Eleven thin blades of polished, uncoated 5052 aluminium cover a probe's equipment bay and turn to let heat out. Design the rail that carries their outer ends and stops them, both shut and at 90°.

Heights start at the bay web's outer face, and the rail's inner side is the side datum. The blades' axes are 21.5 mm up and 35 mm apart, in a bank 389 mm long. Past the side datum each blade has two tongues, 3 mm long and 0.8 mm thick. One, 3 mm wide, lies on the axis. The other lies 6 to 9 mm from it: along the bank when shut, pointing away from the web when open. Shoulders on the blades take end thrust against the rail.

Each blade is driven by a spiral spring of 2.9 N·mm a radian. The web has M3 threads 9 mm outside the side datum, 130 mm either way from the middle. It works in vacuum, dry. Build 18 a year.

The forces are tiny. Over 90° the spring changes by 2.9 x 1.57 = 4.6 N·mm, or 0.6 N at the stop tongue, so friction matters more than strength. I make the rail an angle of 1 mm 5052 sheet, laser cut with all its holes and bent once.

Each pivot is a plain 3.8 mm hole. The blade's tongue measures 3.1 mm across its corners, so it has room to turn on two thin edges, without grease or a bearing that could seize in vacuum. But rail and blades are the same aluminium, which can gall and cold-weld where it rubs bare in vacuum, and the spring has only a few N·mm to break it loose. So I give the rail a bonded film of molybdenum disulphide, 0.01 mm thick, on the edges of all pivot holes and slots, and on the inner side to 5 mm round each axis, where the blades' shoulders rub. It is sprayed on after bending; the gaps have room for it.

Beside each hole is a quarter-ring slot from 5.4 to 9.6 mm radius, which clears the stop tongue by 0.6 mm on both sides. Its two ends are the stops, cut 0.03 mm off the tongue's faces, of which the film leaves 0.02 mm. The pivot's play counts for more: across its faces the flat tongue can shift √(1.89² - 1.5²) - 0.4 = 0.75 mm in its coated hole, so a blade can turn about 5° past either stop. As cos 5° is 0.996, a shut blade still covers all but 0.4% of its width. An open one stands in the heat's way with sin 5° = 9% of its width, but its polished face reflects nearly all of that on outward. So shut and open need no adjusting.

The upright leg is 35.5 mm high, which leaves 4.4 mm of sheet beyond the slots. The foot is 13.5 mm wide and turns outward, so its two screws can be reached with the blades in place.

The model, in FreeCAD:

```python
"""Louver left rail.

x points away from the web, and x = 0 lies 2.5 mm under the web's outer face. y = 0 is the rail's inner side, z = 0 the bank's middle.
The stop tongues of shut blades lie on the +z side of their axes.
Sizes are those of the bare sheet. After bending, a bonded film of molybdenum disulphide, 0.01 thick, goes on the edges of pivot holes and slots,
and on the inner side to 5 round each axis."""

import FreeCAD as App
import Part
from FreeCAD import Vector
from math import sqrt

WEB_T = 2.5
PAIRS = 11
BLADE_PITCH = 35
LOUVER_X = 24
BLADE_T = 0.8
BANK_H = PAIRS * BLADE_PITCH + 4
HOUSING_X = (6, 42)
SIDE_SCREW_Z = 130
RAIL_SCREW = 9
STOP_TAB = (6, 9)
OUT = Vector(1, 0, 0)
LEFT = Vector(0, 1, 0)


def outline(points, closed_by=None):
    """A face from corner points; a tuple of three points is an arc."""
    edges = []
    last = None
    for item in points + points[:1]:
        start = item[0] if isinstance(item, tuple) else item
        if last is not None and not last.isEqual(start, 1e-7):
            edges.append(Part.LineSegment(last, start).toShape())
        if len(edges) and item is points[0]:
            break
        if isinstance(item, tuple):
            edges.append(Part.Arc(*item).toShape())
            last = item[2]
        else:
            last = item
    return Part.Face(Part.Wire(edges))


def drilled(spots, way, d, depth):
    """Plain holes in a face that looks along way."""
    return [Part.makeCylinder(d / 2, depth, spot, way * -1) for spot in spots]


def folded(x, y, t, radius):
    """The section of a bent sheet: its outer sides' ends in x and y, its thickness and its inside radius."""
    z = -BANK_H / 2
    r = radius + t
    cx, cy = x[0] + r, y[0] + r
    k = sqrt(0.5)
    return outline([
        Vector(x[0], y[1], z),
        (Vector(x[0], cy, z), Vector(cx - r * k, cy - r * k, z), Vector(cx, y[0], z)),
        Vector(x[1], y[0], z),
        Vector(x[1], y[0] + t, z),
        (Vector(cx, y[0] + t, z), Vector(cx - radius * k, cy - radius * k, z), Vector(x[0] + t, cy, z)),
        Vector(x[0] + t, y[1], z),
    ])


BLADES_Z = [BLADE_PITCH * (k - (PAIRS - 1) / 2) for k in range(PAIRS)]

# its ends stop the blade's tab shut and at 90 degrees
end = -BLADE_T / 2 - 0.03
r_out = STOP_TAB[1] + 0.6
r_in = STOP_TAB[0] - 0.6
far_out = sqrt(r_out**2 - end**2)
far_in = sqrt(r_in**2 - end**2)
slot = outline([
    (Vector(far_out, 0, end), Vector(r_out * sqrt(0.5), 0, r_out * sqrt(0.5)), Vector(end, 0, far_out)),
    (Vector(end, 0, far_in), Vector(r_in * sqrt(0.5), 0, r_in * sqrt(0.5)), Vector(far_in, 0, end)),
]).extrude(LEFT)

p = folded((WEB_T, HOUSING_X[1] - 4), (0, RAIL_SCREW + 4.5), 1, 1).extrude(Vector(0, 0, BANK_H))
cuts = drilled([Vector(WEB_T + 1, RAIL_SCREW, s * SIDE_SCREW_Z) for s in (-1, 1)], OUT, 3.4, 1)
cuts += drilled([Vector(LOUVER_X, 1, z) for z in BLADES_Z], LEFT, 3.8, 1)
cuts += [slot.translated(Vector(LOUVER_X, 0, z)) for z in BLADES_Z]

result = p.cut(cuts)
Part.show(result)
```
